- Purpose: the yielding first stop of a pipette's piston. The thumb must feel it, then push on through it.
- Datum: lower face of the calibration nut, z = 0; nut bore 13.6, outside 17. The part is held up against this face.
- Piston flange: 13.2 across, coming down through the nut with 0.2 side play. It must stop at z -2.15, then carry the part down up to 3.75 mm.
- Barrel around it: bore 15.5 to 15.8.
- Blow-out spring: 14.2 outside, 0.9 wire, pushes up from below with 9 to 11 N.
- Return spring: 11.6 outside, passes through the middle to the flange.
- The flange must never land on the part's edge, even with both off centre.
- 121 °C steam; 30,000 a year.

The volume depends on one distance: from the face on the nut to the face under the flange. A shallow cup puts both on the same side, so one half of the mould forms them and the parting line cannot change the 2.15 mm. PPS-GF40 keeps that size through steam.

The cup is 15.3 across and 3.35 high. That leaves it about 0.2 mm of float in the barrel; the flange has 0.2 of its own. The mouth therefore opens to 14.3, which is 0.55 mm a side over the flange and more than both floats together. Inside, the bore narrows to 13.5 and centres the flange.

The floor is 1.2 thick with a 12.1 hole, which guides the return spring. The flange lands on a ring 0.45 wide, about 18 mm², so 11 N presses with 0.6 MPa. The underside seats the blow-out spring.

The model, in CadQuery:

```python
"""Stop sleeve. The first stop; its mouth leads the piston's flange in, and its bore guides the return spring.

Drawn mouth up, with z = 0 at its underside: the nut's lower face, the brief's datum, is at z = 3.35 here.
Names that end in _z are heights above the orifice of the pipette's tip.
"""

from math import radians, tan
import cadquery as cq

draft = 0.5
lean = tan(radians(draft))
play = 0.1
stroke = 16
piston_z = 168
piston_h = 36
flange_t = 1.4
guide_d = 12.1
barrel_top_z = 188
flange_z = piston_z + piston_h - flange_t
lead_in = 0.3
trim = 0.75
cup_t, cup_d, cup_bore = 1.2, 15.3, 13.5
cup_z, calibrator_z = flange_z - stroke - cup_t, barrel_top_z + trim

height, bore, mouth = calibrator_z - cup_z, guide_d / 2, cup_bore / 2 + play
cup = (
    cq.Workplane("XZ")
    .polyline([
        (bore + 0.15, 0), (cup_d / 2, 0), (cup_d / 2 + height * lean, height), (mouth + lead_in, height), (mouth, height - 2 * lead_in),
        (cup_bore / 2, cup_t), (bore + play, cup_t), (bore, cup_t - lead_in), (bore, lead_in)])
    .close()
    .revolve(360, (0, 0, 0), (0, 1, 0))
)

result = cup
```
